- Joins a cantilever arm and its lift drive to vertical guides. 30 a year, indoors.
- Datum: bottom centre of the guide blocks' contact plane; x across, y up, z toward the arm.
- Behind: four blocks, 60 mm wide, at x ±110, y 60 and 250; each M8 on 40 x 40, threads 10 deep.
- In front: reducer at (-12, 368), pilot 110, M8 on 92 x 92. Its 102 mm pinion enters from the front; guard M5 behind at (-83, 338) and (-83, 398).
- Arm plates against x ±145: M8 at y 26 to 196, pitch 34; Ø10 dowels at y 12 and 216; all at z 12.5.
- M20 x 1.5 absorbers, z 12.5: upward at x -105 and 58, stops at y 444; downward at x ±60, stops at y -12.
- Service pin M16 (0, 172); earth M5 (40, 230); left-edge flag M6, y 400 and 420.
- 185 kg; 4.5 kN·m at a hard stop.

Blocks, drive and arm must stand true to each other, so this is one S235 plate, cut out and then milled on its faces and edges.

Two lanes, 3.5 mm deep, seat the blocks. The left lane's outer wall at x -140 locates one pair. The right lane leaves the other pair 7 mm free, so the two rails cannot fight each other.

The plate is 25 mm thick in the lanes. An M20 absorber in its edge then has 2.5 mm of steel on each side at the tightest place. The M8 heads sink 9 mm, and a 25 mm screw reaches 9 mm into a block.

The drive's bore is 110 mm, so it centres the reducer and also lets the 102 mm pinion through. The drive comes out in one piece.

At a hard stop each dowel takes 4.5 kN·m / 0.204 m / 2 = 11 kN, or 140 MPa in shear. Their holes are reamed together with the arm plates at assembly.

CAD program (build123d, mm):

```python
"""Carriage plate. The blocks' seats lie on z = 0. The plate lies flat here: UP points toward the arm, and BACK toward the plate's top edge."""

from build123d import *

RIGHT, BACK, UP = Vector(1, 0, 0), Vector(0, 1, 0), Vector(0, 0, 1)
LEFT, FRONT, DOWN = -RIGHT, -BACK, -UP
SIDES = (-1, 1)
G18, G12 = 9.73, 20.96  # ISO 228 G1/8 and G1/2
PITCH = {3: 0.5, 4: 0.7, 5: 0.8, 6: 1, 8: 1.25, 10: 1.5, 12: 1.75, 14: 2, 16: 2, 20: 1.5, 36: 1.5, G18: 0.907, G12: 1.814}
CLEAR = {3: 3.4, 4: 4.5, 5: 5.5, 6: 6.6, 8: 9, 10: 11, 12: 13.5, 14: 15.5, 16: 17.5}
COUNTERBORE = {6: 11, 8: 14, 10: 18, 16: 26}
SINK = 9  # depth of the counterbores
BLOCK_W = 60
BLOCK_HOLES = 40
SEAT_W = 74
SEAT_DEPTH = 3.5
PILOT_D = 110
REDUCER_HOLES = 92
MAST_GAUGE = 220
LIFT_BUFFER = dict(thread=20, body=70, flats=14, collar=6, rod=8, stroke=20, cap=8, cap_l=0)
LOCK_AT = (0, 172)
CARRIAGE_EARTH = (40, 230)
CARRIAGE_W = 290
CARRIAGE_H = 444
CARRIAGE_T = 25
NOTCH_X, NOTCH_Z = 90, 290
CARRIAGE_BLOCKS = [(s * MAST_GAUGE / 2, z) for s in SIDES for z in (60, 250)]
LIFT_DRIVE = (-12, 368)
CARRIAGE_HOLES = [(-38, 55), (38, 55), (78, 318), (78, 418)]
TOP_BUFFERS_X, LOW_BUFFERS_X, LOW_BUFFER_OUT = (-105, 58), (-60, 60), 12
SHROUD_SCREWS = [(-71, -30), (-71, 30)]
FLAG_Z = 410
FLAG_HOLES = 20
WING_T = 10
WING_ROOT_SCREWS = [26 + 34 * k for k in range(6)]
WING_DOWELS = (12, 216)
WING_DOWEL = (10, 30)
TIGHT = 0.02  # the tight end of each dowel


def grid(dx, dy, x=0, y=0):
    """The four corners of a hole pattern."""
    return [(x + i * dx / 2, y + j * dy / 2) for i in SIDES for j in SIDES]


def row(count, pitch, middle=0):
    return [middle + (k - (count - 1) / 2) * pitch for k in range(count)]


def block_seats(gauge, width):
    """Two lanes across a plate; the first one's outer wall is the datum that its blocks are pushed against."""
    datum = -(gauge + BLOCK_W) / 2
    return [(datum, datum + SEAT_W), ((gauge - SEAT_W) / 2, width / 2)]


def block_holes(blocks):
    return [p for x, y in blocks for p in grid(BLOCK_HOLES, BLOCK_HOLES, x, y)]


def at(origin, z=UP, x=None):
    """A place whose z axis, and x axis if it matters, point as given."""
    return Plane(origin=origin, z_dir=z, x_dir=x if x is not None else RIGHT if z.X == 0 else BACK if z.Y == 0 else UP).location


def block(xs, ys, zs, mode=Mode.ADD):
    with Locations([tuple(sum(span) / 2 for span in (xs, ys, zs))]):
        Box(*(abs(b - a) for a, b in (xs, ys, zs)), mode=mode)


def boss(points, way, d, length, mode=Mode.ADD):
    with Locations([at(p, way) for p in points]):
        Cylinder(d / 2, length, align=(Align.CENTER, Align.CENTER, Align.MIN), mode=mode)


def drill(points, way, d, depth):
    boss(points, way, d, depth, Mode.SUBTRACT)


def tap(points, way, d, depth):
    """Blind threads, with the core hole three pitches deeper."""
    drill(points, way, d, depth)
    drill(points, way, round(d - PITCH[d] + 0.01, 1), depth + 3 * PITCH[d])


def pierce(points, d):
    """Round holes in the open sketch."""
    with Locations(points):
        Circle(d / 2, mode=Mode.SUBTRACT)


half, sunk = CARRIAGE_W / 2, LIFT_BUFFER["body"] + LIFT_BUFFER["collar"] + 3
with BuildPart() as plate:
    with BuildSketch(Plane.XY.offset(-SEAT_DEPTH)) as sketch:
        Polygon((-half, 0), (half, 0), (half, NOTCH_Z), (NOTCH_X, NOTCH_Z), (NOTCH_X, CARRIAGE_H), (-half, CARRIAGE_H), align=None)
        fillet(sketch.vertices().group_by(Axis.Y)[1], 12)
        pierce([LIFT_DRIVE], PILOT_D)  # the pinion passes it, so the drive comes out whole
        pierce(grid(REDUCER_HOLES, REDUCER_HOLES, *LIFT_DRIVE), 8)
        pierce([LOCK_AT], 16)
        pierce(CARRIAGE_HOLES, CLEAR[6])
    extrude(amount=SEAT_DEPTH + CARRIAGE_T)
    for lane in block_seats(MAST_GAUGE, CARRIAGE_W):
        block(lane, (0, CARRIAGE_H), (-SEAT_DEPTH, 0), Mode.SUBTRACT)
    chamfer([e for e in plate.edges().filter_by(GeomType.CIRCLE).group_by(Axis.Z)[-1] if e.radius > PILOT_D / 2 - 1], 1)
    with Locations([(x, y, CARRIAGE_T) for x, y in block_holes(CARRIAGE_BLOCKS)]):
        CounterBoreHole(CLEAR[8] / 2, COUNTERBORE[8] / 2, SINK)
    for s in SIDES:
        tap([(s * half, y, CARRIAGE_T / 2) for y in WING_ROOT_SCREWS], LEFT * s, 8, 18)
        drill([(s * half, y, CARRIAGE_T / 2) for y in WING_DOWELS], LEFT * s, WING_DOWEL[0] - TIGHT, WING_DOWEL[1] - WING_T + 4)
    tap([(LIFT_DRIVE[0] + x, LIFT_DRIVE[1] + y, 0) for x, y in SHROUD_SCREWS], UP, 5, 10)
    tap([(*CARRIAGE_EARTH, CARRIAGE_T)], DOWN, 5, 10)
    tap([(-half, y, CARRIAGE_T / 2) for y in row(2, FLAG_HOLES, FLAG_Z)], RIGHT, 6, 12)
    tap([(x, CARRIAGE_H, CARRIAGE_T / 2) for x in TOP_BUFFERS_X], FRONT, LIFT_BUFFER["thread"], sunk)
    tap([(x, 0, CARRIAGE_T / 2) for x in LOW_BUFFERS_X], BACK, LIFT_BUFFER["thread"], sunk - LOW_BUFFER_OUT)

result = plate.part
```
